A linear scale at each side of a press brake measures the ram's height above the bed. This part carries the scale from the bed, so that the stretch of the side frame isn't measured. Sizes in mm: x from the machine's middle, y back from the bend line, z from the floor.
- Bed: a steel foot, 60 wide and 140 high, with its rear face at y 75, centred at x 1,905, z 488.5.
- Scale: 420 long, 46 wide, upright at y 160, z 1,680, on the outer side. Its M5 screws are 396 apart. It weighs 0.7 kg.
- Keep clear for the plate's ends: up to y 400, from z 720 to 1,450, with the rear corners rounded like the frame's throat, at radius 195 below and 120 above.
- The frame's outer face is at x 1,900; a gate's stile begins at x 1,945.
- Gate lugs fill the space between them at y 455 to 550, z 470 to 510 and 1,690 to 1,730.
- A grooved steady on the frame, at y 290, z 1,575, can hold an upper edge sideways.
- 40 a year.

The scale must hang from the bed alone, yet the plate's ends pass between them. So the part is a bow that runs round the throat: back from the foot, up behind y 400 and forward again above z 1,450.

It is one piece of S235 plate, 20 thick, cut by laser. It stands at x 1,905 to 1,925, 5 mm clear of the frame and 20 of the gate's stile. Bought plate and one cut suit 40 a year, and there are no joints between foot and scale that could shift it.

The limbs round the throat are at least 110 wide, because bending in the bow's own plane would move the scale up or down. In that plane they are (110 / 20)² = 30 times as stiff as sideways. The sideways weakness is left to the steady, which takes the upper limb's level edge at z 1,560.

The lower limb slopes upward to pass about 22 mm over the gate's lug. At the foot it is 120 high, which leaves 10 mm above and below for the weld. Two M5 threads take the scale.

The part in OpenSCAD (millimetres):

```openscad
// Scale bow.

$fn = 96;
eps = 0.01;

// The two ends of a size about its middle.
function span(size, middle = 0) = [middle - size / 2, middle + size / 2];

THROAT = 400;
THROAT_TOP = 1450;
BED_T = 100;
BOW_T = 20;
BOW_SCREW_ZS = [474, 503];
// The foot is screwed to the back of the bed's front plate; the bow is welded to the foot.
BOW_FOOT_T = 25;
BOW_FOOT_H = 140;
BOW_W = 110;
SCALE_Y = 160;
SCALE_Z = 1680;
SCALE_L = 420;
SCALE_SCREWS = span(396);

function unit(v) = v / norm(v);

// The arc that rounds corner p between its neighbours a and b.
function rounded(a, p, b, radius) =
    let (
        u = unit(a - p),
        v = unit(b - p),
        half = acos(u * v) / 2,
        centre = p + unit(u + v) * radius / sin(half),
        start = p + u * radius / tan(half) - centre,
        from = atan2(start[1], start[0]),
        turn = sign(u[1] * v[0] - u[0] * v[1]) * (180 - 2 * half),
        steps = ceil($fn * abs(turn) / 360)
    )
    [for (i = [0 : steps])
        centre + radius * [cos(from + turn * i / steps), sin(from + turn * i / steps)]];

// A polygon of corners [u, v] or [u, v, radius].
module outline(corners) {
    n = len(corners);
    xy = [for (c = corners) [c[0], c[1]]];
    polygon([
        for (i = [0 : n - 1])
            each len(corners[i]) == 3
                ? rounded(xy[(i + n - 1) % n], xy[i], xy[(i + 1) % n], corners[i][2])
                : [xy[i]]
    ]);
}

// Reaches round the throat from the bed, so that the frame's stretch isn't measured.
// x = 0 is the middle of the plate's thickness, 1,915 from the machine's middle; y and z are the machine's.
module scale_bow() {
    foot = BED_T / 2 + BOW_FOOT_T;
    ends = span(BOW_FOOT_H - 20, (BOW_SCREW_ZS[0] + BOW_SCREW_ZS[1]) / 2);
    low = ends[0];
    high = ends[1];
    front = SCALE_Y - 20;
    neck = SCALE_Y + 60;
    back = THROAT + BOW_W;
    arm = THROAT_TOP + BOW_W;
    top = SCALE_Z + SCALE_L / 2;

    difference() {
        rotate([90, 0, 90])
            linear_extrude(BOW_T, center = true)
                outline([
                    [foot, low], [back, low + 120, 60], [back, arm, 60],
                    [neck, arm, 30], [neck - 30, top], [front, top],
                    [front, THROAT_TOP], [THROAT, THROAT_TOP, 60],
                    [THROAT, high + 90, 60], [foot, high]
                ]);
        for (z = SCALE_SCREWS)
            translate([0, SCALE_Y, SCALE_Z + z])
                rotate([0, 90, 0])
                    cylinder(d = 5, h = BOW_T + 2 * eps, center = true);
    }
}

scale_bow();
```
